Each side of a stair climber's welded tower needs a rear upright that carries a small catch wheel, which touches the floor only if the machine tips back. Measured from the middle of the upright's foot, the wheel's axle lies 63 mm below and 20.5 mm behind, in two 3 mm fork plates welded to the foot. Two level 25 mm square tubes join its front at heights of 19.5 and 115.5 mm, and a third joins its outer side at 19.5 mm. At 151 mm a 25 mm square brace leads on, forward and upward at 57 degrees from level. In a backward tip one wheel may take 1.9 kN. Indoor use with wet floors; 600 a year.

The neighbours are 25 mm square tubes, so the same section gives flush faces. The level tubes at its front take simple fillet welds above and below, and butt welds along the flush sides. With a 2 mm wall it has 181 mm² of section. The wheel's 1.9 kN acts 20.5 mm off its middle: 39 N m / 1,270 mm³ = 31 MPa of bending, plus 10 of compression. Mild steel S235 is ample.

The post is a single sawn length, 151 mm on its centre line. Its foot is cut square, to stand on the fork plates.

The top is mitred at 16.5 degrees, half of the 33 degree change of direction to the brace. With the brace cut to the same angle, both cut faces have the same outline, so the tubes close each other there and no cap is needed. The foot stays open between the fork plates, 19 by 21 mm, so wet can get in, but it also drains. Paint after welding guards the outside; cavity wax, sprayed up through the foot after painting, must guard the bare inside.

The model, in CadQuery:

```python
"""Rear post."""

import math
import cadquery as cq

w, h, wall, r = 25, 25, 2, 2
REAR_POST_Z = (96, 247)
BRACE_ANGLE = 57
BRACE_MITRE = (90 - BRACE_ANGLE) / 2
length = REAR_POST_Z[1] - REAR_POST_Z[0]
end = -BRACE_MITRE

# A length of stock along z from 0
stock = (
    cq.Workplane("XY")
    .rect(w, h)
    .extrude(length + w)
    .edges("|Z")
    .fillet(r)
    .faces("<Z")
    .workplane(centerOption="CenterOfBoundBox")
    .rect(w - 2 * wall, h - 2 * wall)
    .cutThruAll()
)

# end is the mitre, which rises with x
rise = w * math.tan(math.radians(end))
side = (
    cq.Workplane("XZ")
    .polyline([(-w, -w), (w, -w), (w, length + rise), (-w, length - rise)])
    .close()
    .extrude(h, both=True)
)

result = stock.intersect(side)
```
